- Stops the gearbox of a trolley drive from turning with its axle.
- Datum: the hole in the gearbox's torque lug. The lug is 25 mm thick, takes an M20 bolt, and lies flat against this part.
- The axle is 200 mm behind and 170 mm below the hole.
- Anchor: the underside of a box beam across the trolley, 130 mm above the hole. The beam covers from 30 to 110 mm ahead of the hole. It is a tube with 5 mm walls and corners rounded to 10 mm, so its underside is flat only from 40 to 100 mm.
- Load: the brake holds 4 kN m at the axle, in either direction, with shocks.
- Behind and below, keep within 40 mm of the hole.
- 12 a year.

The hole is √(200² + 170²) = 262 mm from the axle, so the brake's 4 kN m becomes 15.2 kN, split into 9.9 kN along the trolley and 11.6 kN up or down.

The beam is not straight above the hole but ahead of it. The plate therefore widens upward: 60 mm at the foot, 140 mm at the top, with a sloping front edge that reaches the beam's far side. Its straight top edge touches only the 60 mm of flat between the beam's rounded corners. Welded there alone, it would see 2.1×10⁶ / (25 × 60²/6) = 140 MPa from the bending worked out below, and would hang on the beam's 5 mm underside. The weld must therefore fill the gaps under both corners, up to 10 mm high, so that it holds along the beam's full 80 mm and reaches the side walls.

There the bending moment is 9.9 × 130 + 11.6 × 70 = 2,100 N m. A 25 mm plate sees 2.1×10⁶ / (25 × 80²/6) = 79 MPa. The lug lies beside the plate, 25 mm off its middle, which adds 11,600 × 25 / (80 × 25²/6) = 35 MPa. That leaves S355 a margin for shocks. The thickness also gives the M20 bolt 25 mm of thread, so no nut is needed behind. It is laser-cut, drilled and tapped.

CAD program (CadQuery, mm):

```python
"""Torque plate. Hangs under the front cross beam; its origin is the hole."""

import cadquery as cq

END_CHORD_H = 180
TOP_CHORD_Z = 2780
CHORD_TOP = TOP_CHORD_Z + END_CHORD_H / 2
RUNWAY_H = 50
RUNWAY_TOP = CHORD_TOP + RUNWAY_H
TRAVERSE_GEAR_LUG = (-200, 170)
GEAR_LUG_T = 25
POST_D = 60
CHASSIS_X = -160
CHASSIS_TOP = 3340
AXLE_X = 920
TROLLEY_WHEEL_D = 240
AXLE_Z = RUNWAY_TOP + TROLLEY_WHEEL_D / 2
DECK_FRONT = -1390

top = CHASSIS_TOP - AXLE_Z - TRAVERSE_GEAR_LUG[1]
front = DECK_FRONT - (CHASSIS_X - AXLE_X + TRAVERSE_GEAR_LUG[0])
hanger = (
    cq.Workplane("XY")
    .polyline([(-POST_D / 2, -POST_D / 2), (POST_D / 2, -POST_D / 2), (POST_D / 2, top), (front, top)])
    .close()
    .extrude(GEAR_LUG_T)
    .faces(">Z")
    .workplane(origin=(0, 0, 0))
    .hole(20)
)

result = hanger
```
